A pleated cover protects a machine slide. At each end of the slide's bed, a plate closes the gap and holds the cover's fixed frame. Heights are from the bed's top face.

- Bed: steel, 350 mm wide and 25 mm thick; its end face may be tapped.
- Cover frame: 350 mm wide, from 2 to 68 mm high, flush with the bed's end. It has M5 threads at ±141 mm, 7 mm high. Its M3 threads are at 0 and ±156 mm, 61 mm high, and at ±169 mm, 40 mm high.
- A fixed column stands 22 mm beyond one end of the bed, and the slide passes it sideways.
- The operator works at the other end, and may lean on the top edge with 100 N.
- 120 a year.

The plate covers bed and frame with a small margin: 355 mm wide, from 27 mm below the bed's top to 69 mm above it. The same plate fits both ends.

Thickness comes from the screw heads. The M5 heads are 5 mm high and must not stand out toward the operator or the column. In 9.53 mm plate they sink fully and leave 4.5 mm under the head; a 6 mm plate would leave 1 mm. Bending doesn't matter: 100 N on the top edge gives about 1.3 N/mm². The plate leaves 12.5 mm to the column.

Aluminium 6061-T6 keeps it light. The outline is cut by laser, and holes and counterbores are made on the mill. Four M5 screws go into the bed, 15 mm below its top, and two into the frame. Five M3 button screws, only 1.65 mm proud, hold the frame's upper part.

The model, in CadQuery:

```python
"""Y end plate."""

import cadquery as cq

CLEAR = {3: 3.4, 4: 4.5, 5: 5.5, 6: 6.6, 8: 9, 10: 11, 12: 13.5, 16: 17.5}
COUNTERBORE = {4: 8, 5: 9.5, 6: 11, 8: 14, 10: 17.5, 12: 20}
Y_END_W, Y_END_ZS, Y_END_T = 355, (628, 724), 9.53
Y_END_SCREWS, Y_END_SCREW_Z = (-141, -81, 81, 141), 640
Y_FRAME_SCREWS = {5: [(-141, 662), (141, 662)], 3: [(-156, 716), (0, 716), (156, 716), (-169, 695), (169, 695)]}


def make_y_end_plate():
    """y is the height above the floor, with the bed's top face at y = 655; z points out from the bed's end."""
    return (
        cq.Workplane("XY", origin=(0, Y_END_ZS[0], 0))
        .box(Y_END_W, Y_END_ZS[1] - Y_END_ZS[0], Y_END_T, centered=(True, False, False))
        .copyWorkplane(cq.Workplane("XY", origin=(0, 0, Y_END_T)))
        .pushPoints([(x, Y_END_SCREW_Z) for x in Y_END_SCREWS] + Y_FRAME_SCREWS[5])
        .cboreHole(CLEAR[5], COUNTERBORE[5], 5)
        .copyWorkplane(cq.Workplane("XY", origin=(0, 0, Y_END_T)))
        .pushPoints(Y_FRAME_SCREWS[3])
        .hole(CLEAR[3])
    )


result = make_y_end_plate()
```
